This is the left support of a small robot arm's base. It holds one side of a sloping control board and stands on the desk.

Datum: desk top, front edge of the base, middle plane of the base.

- Crossmember: its side face is 21.5 mm left of the middle. Two dovetail grooves run 10.4 mm into it, 26 and 48 mm from the front. Each is open at the desk, 3.8 mm wide there and 7.9 mm wide at 4.1 mm up.
- Board: 55 mm square, 1.6 mm thick, rising 25 degrees to the rear. Its underside centre is 26.3 mm back and 26.6 mm up. Two 3.2 mm holes lie 24 mm left of the middle, 24 mm down and up the slope from centre.
- One M3 x 8 thread-forming screw is available, for the lower hole.
- Three flat leads, 3.6 mm wide, cross this part 5 to 9 mm below the board, 12 mm down the slope from its centre.
- Stay within the board's left edge.
- The arm overhangs the rear, so weight here is welcome.
- Indoor use; 300 a year.

The leg has to hold a board at 25 degrees, let leads through and add weight. It is a PLA wedge, 5 mm thick and 54 mm long, printed standing on its sole and solid for weight.

Two dovetails, 10 mm long, slide sideways into the crossmember with about 0.1 mm a side. The screwed-down board then stops the leg from sliding out, so the joint needs no screw of its own.

The lower board hole gets a 2.7 mm pilot, 7.6 mm deep and square to the board. A tighter pilot could split the 5 mm wall, which has only 1.15 mm on each side of it. The upper hole drops over a printed 3.0 mm peg, which locates the corner without a second screw. Low lips, 1.2 mm high, stand just beyond the board's front and rear edges.

Between the two seats the top is scooped out 10.6 mm below the board. The leads pass there, and 5 mm radii round the scoop's corners.

CAD program (build123d, mm):

```python
"""Left leg."""

import math
from build123d import *

PUSH = 0.2  # across rails and pegs
LEAD_IN = 0.4
LEG_PILOT = 2.7  # wider, so that the screw doesn't split the 5 mm leg
M3_DEPTH = 7.6
SLOPE = 25
BOARD_Y, BOARD_Z = 26.3, 26.6
BOARD_SIZE = 55
PCB_T = 1.6
BOARD_HOLE, BOARD_HOLE_AT = 3.2, 24
BOARD_SCREWS = [(-BOARD_HOLE_AT, -BOARD_HOLE_AT), (BOARD_HOLE_AT, -BOARD_HOLE_AT), (BOARD_HOLE_AT, BOARD_HOLE_AT)]
BOARD_PEG = (-BOARD_HOLE_AT, BOARD_HOLE_AT)  # the fourth corner sits on a peg
BASE_W, LEG_T, LEG_L = 53, 5, 54
LEG_FRONT_H, LEG_REAR_H, LEG_EDGE = 16, 40.3, 0.4
SEAT_V, LIP_H = BOARD_SIZE / 2 + 0.2, 1.2
SCOOP_V, SCOOP_DEPTH, SCOOP_Y, SCOOP_R = -20, 10.6, 45.2, 5
RECESS_Y, RECESS_Z, RECESS_H, RECESS_DEPTH = 9.5, 1.2, 5.6, 1  # in the inner face, ahead of the crossmember
SCOOP_WALL = 1.6  # the right leg is thinned to this where the leads come in
RAIL_YS, RAIL_L, RAIL_NECK, RAIL_HEAD, RAIL_H, RAIL_R = (26, 48), 10, 3.6, 7.6, 4, 0.6  # dovetails
BEAM_X = BASE_W / 2 - LEG_T
BEAM_FRONT = 16
TROUGH_Z = 12
UP = (Align.CENTER, Align.CENTER, Align.MIN)


def polar(radius, degrees, centre=(0, 0)):
    return centre[0] + radius * math.cos(math.radians(degrees)), centre[1] + radius * math.sin(math.radians(degrees))


def on_slope(v, w):
    """y and z of a point that is given along and off the controller's underside."""
    return polar(w, SLOPE + 90, polar(v, SLOPE, (BOARD_Y, BOARD_Z)))


def scoop_floor(y):
    """The height of the legs' scoops, which run along the controller."""
    start = on_slope(SCOOP_V, -SCOOP_DEPTH)
    return start[1] + (y - start[0]) * math.tan(math.radians(SLOPE))


def pivot_pin(diameter, length):
    """A printed pin along z, with a lead-in."""
    with BuildPart(mode=Mode.PRIVATE) as pin:
        Cylinder(diameter / 2, length, align=UP)
        chamfer(pin.edges().sort_by(Axis.Z)[-1], LEAD_IN)
    return pin.part


BOARD = Pos(0, BOARD_Y, BOARD_Z) * Rot(SLOPE, 0, 0)


def rails(side, play=0.0):
    """Two dovetails that slide sideways into the crossmember; the controller, screwed to both legs, keeps them in."""
    with BuildPart(mode=Mode.PRIVATE) as dovetails:
        with BuildSketch(Plane.YZ.offset(side * BEAM_X)) as ends:
            with Locations(*[(y, 0) for y in RAIL_YS]):
                Polygon((-RAIL_NECK / 2, 0), (RAIL_NECK / 2, 0), (RAIL_HEAD / 2, RAIL_H), (-RAIL_HEAD / 2, RAIL_H), align=None)
            if play:
                offset(amount=play / 2, kind=Kind.INTERSECTION)
            else:
                fillet(ends.vertices().group_by(Axis.Y)[-1], RAIL_R)
        extrude(amount=-side * (RAIL_L + 2 * play))
        if not play:
            chamfer(dovetails.edges().group_by(Axis.X)[0 if side > 0 else -1], LEAD_IN)
    return dovetails.part


side = -1

scoop_start = on_slope(SCOOP_V, -SCOOP_DEPTH)
scoop_end = (SCOOP_Y, scoop_floor(SCOOP_Y))
seat_start = (SCOOP_Y, BOARD_Z + (SCOOP_Y - BOARD_Y) * math.tan(math.radians(SLOPE)))
with BuildPart() as wedge:
    with BuildSketch(Plane.YZ.offset(side * (BASE_W - LEG_T) / 2)) as outline:
        Polygon((0, 0), (LEG_L, 0), (LEG_L, LEG_REAR_H), on_slope(SEAT_V, LIP_H), on_slope(SEAT_V, 0), seat_start, scoop_end, scoop_start,
                on_slope(SCOOP_V, 0), on_slope(-SEAT_V, 0), on_slope(-SEAT_V, LIP_H), (0, LEG_FRONT_H), align=None)
        fillet([outline.vertices().sort_by_distance(at)[0] for at in (scoop_start, scoop_end)], SCOOP_R)
    extrude(amount=LEG_T / 2, both=True)
    chamfer(wedge.edges().filter_by(Axis.Z).group_by(Axis.Y)[0] + wedge.edges().filter_by(Axis.Z).group_by(Axis.Y)[-1], LEG_EDGE)
    with BuildSketch(Plane.YZ.offset(side * BEAM_X)):
        with Locations((RECESS_Y, RECESS_Z)):
            Rectangle(BEAM_FRONT - RECESS_Y, RECESS_H, align=(Align.MIN, Align.MIN))
    extrude(amount=side * RECESS_DEPTH, mode=Mode.SUBTRACT)
    if side > 0:
        with Locations((BEAM_X, SCOOP_Y, TROUGH_Z)):
            Box(LEG_T - SCOOP_WALL, SCOOP_Y - BEAM_FRONT, seat_start[1] - TROUGH_Z, align=(Align.MIN, Align.MAX, Align.MIN), mode=Mode.SUBTRACT)
    add(rails(side))
    with Locations(*[BOARD * Pos(u, v) for u, v in BOARD_SCREWS if u * side > 0]):
        Hole(LEG_PILOT / 2, M3_DEPTH)
    if BOARD_PEG[0] * side > 0:
        with Locations(BOARD * Pos(*BOARD_PEG)):
            add(pivot_pin(BOARD_HOLE - PUSH, PCB_T + LEAD_IN))

result = wedge.part
```
